When a child pushes a dart into a toy launcher, this piece must hold the cocked plunger, and let it go at the press of a button. Datum: the barrel axis, at the plunger head's front face when cocked; the muzzle lies below.

- The plunger's head is 10 mm across, on a rod of 3.3 mm. Behind the head a ramp narrows to 7.4 mm. It pulls toward the muzzle with 5.2 N, and goes 1.2 mm past the cocked place when loaded.
- The housing leaves a slot 3 mm high across the barrel. A stop lies 9.1 mm from the axis on the button's side, with a gap of 6.6 mm in its middle.
- The button works in an opening 17.5 × 9.5 mm, from 12.85 mm below to 4.65 mm above the datum. The finger finds it about 20 mm from the axis.
- A return spring, 4 mm outside and 3.4 mm inside, seats 17.2 mm from the axis on the far side. It is 10 mm long at rest. Travel 1.8 mm.
- 100,000 a year.

A frame round the plunger puts button, hook and spring in one moulding, with no pivot. It is a 2.4 mm ABS plate, which leaves 0.3 mm above and below in the slot.

The window is 11.8 mm wide, so the 10 mm head passes with side play to spare. Its holding edge lies 3.9 mm from the axis at rest and catches the head by 1.1 mm. A press of 1.8 mm moves that edge to 5.7 mm, 0.7 mm clear of the head.

Loading must work without touching the button. The window is bevelled on the muzzle side, so the ramp behind the head pushes the frame aside, and the spring snaps it back once the head is past.

The bar at the holding edge, 3.3 mm wide, lies on the slot's lower face and hands most of the pull straight to the housing. Side bars of 2 mm join it to the button. A bar 2.2 mm wide runs on inside the return spring and guides it. At full travel its end meets the spring's seat and stops the press. The button is a 17 × 9 mm block, with a 6 mm stem to the frame and eased edges for the finger.

CAD program (FreeCAD, mm):

```python
"""Catch. The origin is on the barrel axis at the muzzle, 61.6 mm below the brief's datum; z runs up from the muzzle, and the button is at -x."""

import FreeCAD as App
import Part
from FreeCAD import Vector

WALL = 1.8
MOUNT_V = 18.5
PLUNGER_HEAD = 10
PLUNGER_U = 61.6
CATCH_THICK = 2.4
CATCH_TRAVEL = 1.8
CATCH_HOOK = 3.9
BUTTON = (-20, -15.8, 49, 66, 9)
CATCH_WINDOW, CATCH_BAR = 11.8, 2  # the window's width, which passes the head with all side play of catch and plunger, and the frame round it


def sketch(rect, inset, r, height):
    """The outline of a rectangle (u0, u1, v0, v1) with corners rounded by r, moved inward by inset."""
    u0, u1, v0, v1 = rect
    corners = [(u1 - r, v1 - r, 0), (u0 + r, v1 - r, 90), (u0 + r, v0 + r, 180), (u1 - r, v0 + r, 270)]
    arcs = [Part.makeCircle(r - inset, Vector(u, v, height), Vector(0, 0, 1), a, a + 90) for u, v, a in corners]
    edges = []
    for arc, after in zip(arcs, arcs[1:] + arcs[:1]):
        edges += [arc, Part.makeLine(arc.Vertexes[-1].Point, after.Vertexes[0].Point)]
    return Part.Wire(edges)


def pad(rect, *levels, r):
    """An outline lofted through levels (height, inset)."""
    return Part.makeLoft([sketch(rect, inset, r, height) for height, inset in levels], True, True)


CATCH_U = (PLUNGER_U - CATCH_THICK - 0.02, PLUNGER_U - 0.02)
CATCH_END = 7.2
CHANNEL = PLUNGER_HEAD / 2 + 0.25
CATCH_BACK = -CHANNEL - CATCH_TRAVEL - CATCH_BAR

(low, high), (out, inside, u0, u1, wide) = CATCH_U, BUTTON
window, frame = CATCH_WINDOW / 2, CATCH_WINDOW / 2 + CATCH_BAR

# a frame round the plunger, with the button at one end and its spring's guide at the other
body = pad((CATCH_BACK, CATCH_END, -frame, frame), (low, 0), (high, 0), r=1.5)
neck = Part.makeBox(-5 - (inside - 1), 6, high - low, Vector(inside - 1, -3, low))
guide = Part.makeBox(MOUNT_V - WALL - CATCH_TRAVEL + 0.5, 2.2, high - low, Vector(0, -1.1, low))
body = body.multiFuse([neck, guide]).removeSplitter()
button = pad((out, inside + 0.1, -wide / 2, wide / 2), (u0, 0.9), (u0 + 1.2, 0.08), (low, 0), (u1 - 1.2, 0.1), (u1, 0.9), r=1.2)
body = body.fuse(button).removeSplitter()

# The window's bevel leads the plunger's ramp in
opening = pad((-CHANNEL - CATCH_TRAVEL, CATCH_HOOK, -window, window), (low - 0.1, -0.9), (low + 0.9, 0), (high + 1, 0), r=1)
result = body.cut(opening).removeSplitter()
Part.show(result)
```
